In a fan-cooled power supply most of the air would miss the main heat sink. This part steers it there. In mm, with x from the case's left, y from its front and z from its underside:
- Air comes from the rear at up to 350 Pa and moves toward the front.
- The heat sink ends at y 148; its fins fill x 4 to 29.
- The baffle must stand between chokes that end at y 148.5 (upright rings, widest at z 17) and transformer pins that start at y 155.
- The lid's insulating film, underside at z 38.8, is the only place to fix it. Transformers behind, from y 161, reach z 37.8.
- The board's top is at z 5.9; low parts there still need some air.
- Lamp leads run past at x 91 and beyond.
- Mains parts are near: it must insulate and be of flame class V0.
- Needed: 60,000 a year.

At 350 Pa the air pushes on a 57 × 29 mm sheet with only 0.6 N. Held along its top, 0.4 mm polycarbonate (E 2300 MPa) then bows forward by 0.00035 × 28.8⁴ / (8 × 2300 × 0.4³ / 12) = 2.5 mm at its lower edge, and by 1.7 mm at z 17, where the chokes reach farthest. That still misses them, so film is stiff enough. I use 0.4 mm polycarbonate, V0, which also insulates. It is cut on a steel-rule die and gets one hot fold.

The sheet hangs at y 151, with more than 2 mm to the chokes at rest, about 0.5 mm at full pressure, and almost 4 to the transformer pins. It spans x 32 to 89. That leaves the left side open to the fins, and room for the lamp leads on the right. Its lower edge is at z 10, so a 4.1 mm slit above the board still feeds the low parts.

The top folds back into a foot 12 mm long, taped to the lid's film. The foot reaches over the transformers' front edge, but at 0.4 mm thick it stays 0.6 mm above them.

CAD program (CadQuery, mm):

```python
"""Air baffle. Film that hangs from the lid between the transformers and the primary parts."""

import cadquery as cq

H = 40
T, R = 0.8, 0.8  # thickness of the case's sheet; inside radius of the film's fold
LINER_T = 0.4
BAFFLE_XS, BAFFLE_Y, BAFFLE_LOW, BAFFLE_FOOT = (32, 89), 151, 10, 12  # turns the air into the long sink

z = H - T - 1.5 * LINER_T

back, top = BAFFLE_Y - LINER_T / 2, z + LINER_T / 2  # outer faces of the film
front, under = back + LINER_T, top - LINER_T  # inner faces
end = BAFFLE_Y + BAFFLE_FOOT

result = (
    cq.Workplane("YZ", origin=(BAFFLE_XS[0], 0, 0))
    .moveTo(end, top)
    .lineTo(front + R, top)
    .tangentArcPoint((back, under - R), relative=False)
    .lineTo(back, BAFFLE_LOW)
    .lineTo(front, BAFFLE_LOW)
    .lineTo(front, under - R)
    .tangentArcPoint((front + R, under), relative=False)
    .lineTo(end, under)
    .close()
    .extrude(BAFFLE_XS[1] - BAFFLE_XS[0])
)
```
